Please design the adjustable link between a latch's lever and the hook on the lid. All distances are from the lever's cross barrel, forwards.

The barrel is 8.5 mm thick and tapped M5 × 0.8 through its middle, 0.1 mm oversize to leave room for zinc. At the middle setting, whatever lies in the hook is centred at 41.5 mm. The user shifts this by 7 mm outwards and 7.5 mm inwards, by hand, with the thread filling the barrel throughout. Once hooked, the setting must not change.

The hook is 13 mm wide, with a round throat 5 mm across. It reaches about 5 mm back towards the barrel from the seat's centre, and the link must drop over it from above. The lever's arms are 12.2 mm apart inside and end at 16.5 mm; two ears, 16.6 mm apart inside, end at 17.3 mm. Clear both at the shortest setting. Stay within 32 mm of width.

Pull: 980 N at worst, along the thread. Some rain. Quantity: 300,000 a year.

A closed eye loads its wire on both sides and drops over the hook. Its straight bar can't turn in the throat, so it locks the setting as well. I bend it from 4.5 mm C10C wire, the rolling diameter for M5, so the thread is rolled on the same wire. The end is butt-welded into the neck, and zinc comes last.

The bar is straight for 13.8 mm, so a centred 13 mm hook doesn't bear in the corners. These bend at 5 mm radius, and the eye is 28.3 mm wide. The legs run back at 40° to a neck 20.5 mm from the barrel's axis. Screwed in by 7.5 mm, they still clear the lever's arms, by about 0.2 mm.

The tail stands 11.5 mm behind the axis: half the barrel, 4.25 mm, plus the 7 mm of outward travel and 0.25 mm towards the tip's 0.4 mm chamfer. The thread sees 980 / 14.2 = 69 MPa, and each leg 640 N, or 40 MPa in tension. Bending in the eye's corners is higher, an estimated 190 MPa.

The model, in FreeCAD:

```python
"""Eye bolt. Origin on the barrel's axis, forwards along -x. One wire, its end butt-welded into the neck; before that the last leg stands ajar."""

import FreeCAD as App
import Part
from FreeCAD import Vector
from math import cos, radians, sin, tan

THREAD_D = 5
THREAD_L, BOLT_TAIL, TIP_CHAMFER = 29, 11.5, 0.4
WIRE = 4.5
NECK, REACH = 20.5, 41.5  # to the eye's apex and to its bar
EYE_ANGLE, EYE_R = 40, 5  # each leg from the axis; the bends, at the wire's middle
WELD_D, WELD_AT = 5.2, 1.5  # the bead, this far down the last leg


def polar(length, angle):
    return Vector(length * cos(radians(angle)), length * sin(radians(angle)), 0)


def fillet_polyline(points, radius):
    edges = []
    start = points[0]
    for before, at, after in zip(points, points[1:], points[2:]):
        u = (before - at).normalize()
        v = (after - at).normalize()
        half_angle = u.getAngle(v) / 2
        setback = radius / tan(half_angle)
        middle = at + (u + v).normalize() * (radius / sin(half_angle) - radius)
        edges.append(Part.LineSegment(start, at + u * setback).toShape())
        edges.append(Part.Arc(at + u * setback, middle, at + v * setback).toShape())
        start = at + v * setback
    edges.append(Part.LineSegment(start, points[-1]).toShape())
    return Part.Wire(edges)


EYE_HALF = (REACH - NECK) * tan(radians(EYE_ANGLE))  # to the triangle's corners
ajar = 0

root, apex, corner = BOLT_TAIL - THREAD_L, Vector(-NECK, 0, 0), Vector(-REACH, -EYE_HALF, 0)
end = corner + polar((apex - corner).Length, EYE_ANGLE - ajar)

bolt = Part.makeCylinder(THREAD_D / 2, THREAD_L, Vector(root, 0, 0), Vector(1, 0, 0))
tip = [e for e in bolt.Edges if e.CenterOfMass.x > BOLT_TAIL - 0.001]
bolt = bolt.makeChamfer(TIP_CHAMFER, tip)
if not ajar:
    weld = Part.makeSphere(WELD_D / 2)
    weld.translate(apex - polar(WELD_AT, EYE_ANGLE))
    bolt = bolt.fuse(weld).removeSplitter()

bar = Vector(-REACH, 0, 0)
for half in ([Vector(-REACH, EYE_HALF, 0), apex, Vector(root, 0, 0)], [corner, end]):
    path = fillet_polyline([bar] + half, EYE_R)
    profile = Part.Wire(Part.Circle(bar, Vector(0, 1, 0), WIRE / 2).toShape())
    bolt = bolt.fuse(path.makePipeShell([profile], True, False)).removeSplitter()

result = bolt
Part.show(result)
```
